Design the longest of three spikes on a robot's faceted head. It is there to look threatening, yet people will grab it. All sizes are in mm from the spike's theoretical point, in the head's centre plane.

- Axis: leans 15.5° forward.
- Socket in the head: 20.4 bore on that axis, open at its inner end, 114 from the point.
- Head surface: a plane rising rearwards at 47.2° from level crosses the axis 96 from the point. About 17 further back it meets an eight-sided pyramid, 44 high, with corners at radius 95.7, one of them straight to the rear, and its apex 14 behind and 61 below the point. The root must follow both without a gap.
- Load: 20 N sideways at the tip, by hand.
- The tip's radius is at least 1.5.
- It is fitted once and never removed. One a year.

A plain cone reads as a spike from every side. With a half angle of 15.5° it is about 53 across where its axis enters the head, wide enough to seem to grow out of it. I cut its root with the head's own facets, so it sits down without a gap, and round the tip to R2.

Sintered PA12 makes that root directly. The cone is hollow with 3 mm walls, to keep weight off the top of the robot.

A 20 mm peg reaches 114 from the point, some 18 into the head, and is glued with 0.2 of gap all round. Its 12 mm bore runs into the hollow and lets the loose powder out. Pulled with 20 N at the tip, 90 away, the peg sees 20 × 90 / 684 = 2.6 MPa. A 0.8 chamfer leads it into the socket.

The model, in OpenSCAD:

```openscad
// Front spike.

$fn = 96;

COLUMN_R = 137;  // to the corners of the octagon
KITE_FOOT = 729;
KITE_WAIST = 779;
KITE_TIP = 832;
APEX = 876;
CHIN = 684;
FACE_SLOPE = atan2(KITE_TIP - CHIN, COLUMN_R);

point = [0, -14, 937];
lean = -15.5;  // to the rear
half = 15.5;   // half angle
peg = 20;      // peg's diameter
depth = 114;   // peg's end below the point
SPIKE_TIP_R = 2;
SPIKE_WALL = 3;

FLAT_R = COLUMN_R * cos(22.5);
KITE_TIP_R = COLUMN_R - (COLUMN_R - FLAT_R^2 / COLUMN_R)
    * (KITE_TIP - KITE_FOOT) / (KITE_WAIST - KITE_FOOT);  // each kite is flat

taper = tan(half);
long = depth + 20;
hollow_tip = SPIKE_WALL / sin(half);
peg_chamfer = 0.8;
eps = 0.01;

// The top of the head under the spike: a low pyramid, and the face.
module crown(inset) {
    rise = APEX - KITE_TIP;
    slope = atan2(rise, KITE_TIP_R * cos(22.5));
    size = 400;
    intersection() {
        translate([0, 0, APEX - 2 * rise - inset / cos(slope)])
            cylinder(h = 2 * rise, r1 = 2 * KITE_TIP_R, r2 = 0, $fn = 8);
        translate([0, 0, KITE_TIP])
            rotate([FACE_SLOPE, 0, 0])
                translate([-size / 2, -size / 2, -size - inset])
                    cube(size);
    }
}

// From the head's frame to the spike's: its origin is the spike's point, and z runs out along the spike.
module home() {
    rotate([lean, 0, 0])
        translate(-point)
            children();
}

module blunt_cone() {
    steps = 24;
    ball_z = -SPIKE_TIP_R / sin(half);
    rotate_extrude()
        polygon(concat(
            [[0, -long], [long * taper, -long]],
            [for (i = [0 : steps])
                let (a = half + (90 - half) * i / steps)
                [SPIKE_TIP_R * cos(a), ball_z + SPIKE_TIP_R * sin(a)]]
        ));
}

module peg_body() {
    top = -peg / 2 / taper - 4;
    translate([0, 0, -depth])
        rotate_extrude()
            polygon([
                [0, 0],
                [peg / 2 - peg_chamfer, 0],
                [peg / 2, peg_chamfer],
                [peg / 2, top + depth],
                [0, top + depth]
            ]);
}

module hollow() {
    difference() {
        translate([0, 0, -long])
            cylinder(h = long - hollow_tip - 2 / taper,
                     r1 = (long - hollow_tip) * taper, r2 = 2);
        home() crown(-SPIKE_WALL);
    }
    translate([0, 0, -depth - eps])
        cylinder(h = depth + eps - peg / 2 / taper - hollow_tip,
                 d = peg - 2 * SPIKE_WALL - 2);
}

difference() {
    union() {
        difference() {
            blunt_cone();
            home() crown(0);
        }
        peg_body();
    }
    hollow();
}
```
